An air cylinder's piston needs something soft to land on at each end of its stroke. Each cylinder takes two, so we need 8,000 a year.

The part sits in a 13.5 mm seat. Measured from the cover's flat nose (11.5 mm across, with a 1.5 mm slot across it), the seat ends 2.2 mm away at a shoulder, where the 12 mm bore begins. The piston is 11.7 mm across with a 0.3 mm edge chamfer. A 6 mm rod or a 5.5 mm screw head passes through the middle.

Each landing brings 0.07 J, with up to 113 N of thrust still pushing. Air comes up around the nose and must reach the piston's edge while the piston rests on the part. Expect grease and −10 to +60 °C. It has to stay put while the cover is being fitted.

A flat disc of 90 Shore A nitrile does this: it stands grease and can be cut from strip. A machined steel die, which keeps the outside within 0.15 mm, cuts outline and opening in one stroke, so no mould is needed. A steel-rule die can be 0.25 mm out, more than the 0.2 mm by which the rim grips.

It is 2 mm thick in 2.2 mm of room, so a thick sheet doesn't hold the cover off its seat. The 13.7 mm outside is 0.2 mm over the seat, so the rim grips and the disc stays in during assembly.

The 7.5 mm hole clears the 6 mm rod by 0.75 mm all round and the 5.5 mm screw head by 1 mm. Four round notches in the rim reach in to an 11 mm circle. The piston's flat face ends at 11.1 mm, so air from around the nose gets to its chamfered edge even at rest.

Squeezed by 0.6 mm, the disc takes 0.07 J plus 113 N × 0.6 mm, 0.14 J in all. The peak force, about 530 N, is an estimate to be tested.

The part in CadQuery (millimetres):

```python
"""Cushion disc."""

import cadquery as cq

SEAT_D = 13.5
CUSHION_D = SEAT_D + 0.2
CUSHION_HOLE = 7.5
CUSHION_T = 2
NOTCHES = 4
NOTCH_D = 4
NOTCH_TO_D = 11

notches = (
    cq.Workplane("XY")
    .polarArray((NOTCH_TO_D + NOTCH_D) / 2, 0, 360, NOTCHES)
    .circle(NOTCH_D / 2)
    .extrude(CUSHION_T)
)

result = (
    cq.Workplane("XY")
    .circle(CUSHION_D / 2)
    .circle(CUSHION_HOLE / 2)
    .extrude(CUSHION_T)
    .cut(notches)
)
```
